The hub joins a motor's shaft to the friction disc of its holding brake, passing up to 58 N m either way while the disc slides freely along it. It sits on a 34.96 mm shaft seat between a 44 mm shoulder and a circlip 24 mm behind, with a 10 × 8 × 22 key sunk 5 mm in the shaft. Measured from the shoulder, the disc's driven web lies from 10.9 to 17.3 mm and is of moulded phenolic, so it wants low pressure. At assembly the disc comes on from the rear, blind, after passing over a bearing of 62 mm. It then hangs loose in the brake, up to 2 mm off centre, and its teeth clear the roots of the hub's by only 0.1 to 0.2 mm. Fixed brake plates round the hub have 74 mm bores. Quantity: 6,000 a year, running dry.

The disc must clear a 62 mm bearing and the hub a 74 mm bore, so the teeth have to lie between radii of 31 and 37 mm. I put 24 of them from 32 to 36 mm. On a web 6.4 mm thick they offer 24 × 4 × 6.4 = 614 mm², and 58 N m at 34 mm presses with 2.8 MPa, gentle enough for phenolic.

Teeth and keyway run straight through, so the hub is pressed and sintered; after that only the bore is ground, to 35 mm, and the rear bevel turned and brushed free of burrs. Cutting 24 teeth on 6,000 hubs would cost far more. The flanks taper from 6 mm to 3 mm, which makes strong roots.

The key bears on 3 × 12 mm of the hub, so 58 N m gives 92 MPa there. At the rear a bevel centres the disc as it arrives unseen. The teeth of a disc 2 mm off centre reach in to 30.2 mm, so a bevel on the hub's teeth alone, from a radius of 33 mm outward, would start 2.8 mm too far out and let them stop against the hub's flat end. The bevel therefore runs from a radius of 29.5 mm at the rear face to 33 mm over a length of 4 mm, with the teeth's ends flat from there outward. It is turned, since a punch shaped to it would come to a sharp edge of 41° in each gap between the teeth. The bevel slopes 49° from the end face, and the disc, which rubs on the hub and on the brake behind it with a friction of up to 0.35 each, needs 39° to slide to the middle. The bevel still ends 2.7 mm behind the web; the shaft is then turned until the teeth drop in. Both ends of the bore are chamfered.

CAD program (CadQuery, mm):

```python
"""Brake hub."""

import math

import cadquery as cq

SPLINE_SEAT_D = 35
KEY = (10, 8, 22)
KEY_DEEP = 5
SPLINES = 24
SPLINE_ROOT = 32
SPLINE_TIP = 36
SPLINE_L = 24
SPLINE_LEAD = (29.5, 33, 4)  # the rear bevel's two radii and its length


def spline_outline():
    tooth = [(SPLINE_ROOT, -3), (SPLINE_TIP, -1.5), (SPLINE_TIP, 1.5), (SPLINE_ROOT, 3)]
    points = []
    for k in range(SPLINES):
        a = 2 * math.pi * k / SPLINES
        points += [(x * math.cos(a) - y * math.sin(a), x * math.sin(a) + y * math.cos(a)) for x, y in tooth]
    return points


def turned(points):
    """A profile of (radius, z) points, revolved about Z."""
    return cq.Workplane("XZ").polyline(points).close().revolve(360, (0, 0), (0, 1))


def hub_bore(d=SPLINE_SEAT_D):
    keyway = cq.Workplane("XY").box(
        KEY[0] + 0.05, SPLINE_SEAT_D / 2 - KEY_DEEP + KEY[1] + 0.3, SPLINE_L, centered=(True, False, False)
    )
    return cq.Workplane("XY").circle(d / 2).extrude(SPLINE_L).union(keyway)


hub = cq.Workplane("XY").polyline(spline_outline()).close().extrude(SPLINE_L).cut(hub_bore())
for z, way in ((0, 1), (SPLINE_L, -1)):
    hub = hub.cut(
        turned([(0, z), (SPLINE_SEAT_D / 2 + 0.8, z), (SPLINE_SEAT_D / 2 + 0.15, z + way * 0.65), (0, z + way * 0.65)])
    )

# the rear bevel, turned after sintering: it starts far enough in to centre a disc that hangs 2 mm off; outside it the teeth's ends are flat
lead_in, lead_out, lead_length = SPLINE_LEAD
land = SPLINE_L - lead_length
hub = hub.cut(turned([(lead_in, SPLINE_L), (lead_out, land), (SPLINE_TIP + 1, land), (SPLINE_TIP + 1, SPLINE_L)]))

result = hub
```
